Design the door for a crane's electrical cabinet, 800 mm wide and 1,800 high. It must keep dust out and carry the operator's controls.

Datum: middle of the cabinet's bottom edge; the door's front face is 20 mm before the cabinet's front.
- A foam strip, 12 wide and 6 thick, runs round the cabinet's front, 792 × 1,792 outside. It seals when squeezed by about a third.
- Two hinges on the right edge take 4.2 mm tapping screws, 7.5 mm behind the front face, at heights 270, 290, 1,550 and 1,570.
- The latch is at x = −345, height 895; the main switch at x = −225, height 985.
- The main switch carries 400 V, so an M8 earth boss, a part of its own, is welded inside the door at x = 250, height 1,690.
- Five lamps, five buttons and an emergency stop on a 90 mm disc belong between heights 240 and 510. All devices fit 22.5 mm holes.
- 40 a year.

The door is a shallow tray of 1.9 mm DC01, laser cut and folded on all four sides, with the corners welded shut. The folds stiffen a sheet of 788 × 1,788 mm that weighs about 21 kg, and their edges do the sealing. They are 16 mm deep, so they stop 4 mm from the cabinet and press the 6 mm foam down by a third at the latches and the hinges. At 788 wide, the edge lands inside the 12 mm strip all round.

Three latches and three hinges hold the edges there, because with one latch and two hinges the door is too limp to seal. Foam that pushes back with 0.03 N/mm² loads the 1.9 mm edge with about 0.06 N/mm. A side fold with half the sheet has some 2,300 mm⁴, so under that load in full the left corners, 900 mm from a single latch, would give way by about 10 mm, and the right side by about 4 mm between two hinges. The foam has only its 2 mm of squeeze to follow with, so it would go slack at the corners and stay squeezed by only about a tenth between the hinges. Two more latches therefore sit at x = −345, heights 200 and 1,600, and a third hinge takes its screws at heights 910 and 930. Both sides then bow less than 0.5 mm.

The third hinge's other half needs two 3.3 mm pilot holes in the cabinet's side, at heights 870 and 890, 24 mm behind its front edge. They are asked of that side's designer. The top latch is 2,690 mm above the floor, so opening the door takes a step, as does work on the upper switchgear behind it.

Lamps and buttons sit in two rows of five at 60 mm pitch, at heights 478 and 394, each button under its lamp. The emergency stop is alone below them at 295. Its disc clears the button row by some 40 mm, so a hand can strike it without touching a button.

All fifteen device holes are 22.5 mm. Six 3.3 mm pilot holes in the right fold take the hinge screws.

CAD program (CadQuery, mm):

```python
"""Door; y = 0 is its front face, 20 before the cabinet's front. Heights in the _Z and _AT constants count from the floor, 1090 below the cabinet's bottom edge."""

import cadquery as cq

T2 = 1.9
PILOT = 3.3  # for ST4.2 tapping screws
CAB_W = 800
CAB_H = 1800
CAB_Z = 1090
DOOR_D = 20
LAMP_ROW_Z = 1568
BUTTON_ROW_Z = 1484
STOP_Z = 1385
BUTTON_PITCH = 60
BUTTON_HOLE = 22.5
BUTTON_X = [BUTTON_PITCH * k for k in range(-2, 3)]
ISOLATOR_AT, LATCH_AT = (-225, 2075), [(-345, z) for z in (1290, 1985, 2690)]  # three latches and three hinges, or the foam bows the door's sides off the cabinet
HINGE_Z = (1350, 1990, 2630)
LEAF_SCREWS = [(-12.5, 10), (-12.5, 30)]
DOOR_INSET = 6
DOOR_GAP = 4


def u_channel(width, leg, length, thickness, radius):
    """A folded channel along z with its back on y = 0 and its legs towards +y; radius is the inside one."""
    inside = (
        cq.Workplane("XY", origin=(0, thickness, 0))
        .box(width - 2 * thickness, leg - thickness, length, centered=(True, False, True))
        .edges("|Z and <Y")
        .fillet(radius)
    )
    return (
        cq.Workplane("XY")
        .box(width, leg, length, centered=(True, False, True))
        .edges("|Z and <Y")
        .fillet(radius + thickness)
        .cut(inside)
    )


width, height, bend, depth = CAB_W - 2 * DOOR_INSET, CAB_H - 2 * DOOR_INSET, 2 * T2, DOOR_D - DOOR_GAP
controls = [(x, z) for x in BUTTON_X for z in (LAMP_ROW_Z, BUTTON_ROW_Z)] + [(0, STOP_Z), ISOLATOR_AT, *LATCH_AT]

sides = u_channel(width, depth, height - 2 * (bend + 1), T2, T2)
ends = u_channel(height, depth, width - 2 * (bend + 1), T2, T2).rotate((0, 0, 0), (0, 1, 0), 90)
door = sides.union(ends).translate((0, 0, CAB_H / 2))  # the corners are welded shut, and drawn open

control_holes = (
    cq.Workplane("XZ")
    .pushPoints([(x, z - CAB_Z) for x, z in controls])
    .circle(BUTTON_HOLE / 2)
    .extrude(-T2)
)
hinge_holes = (
    cq.Workplane("YZ", origin=(width / 2, 0, 0))
    .pushPoints([(DOOR_D + y, at + z - CAB_Z) for at in HINGE_Z for y, z in LEAF_SCREWS])
    .circle(PILOT / 2)
    .extrude(-T2)
)

result = door.cut(control_holes).cut(hinge_holes)
```
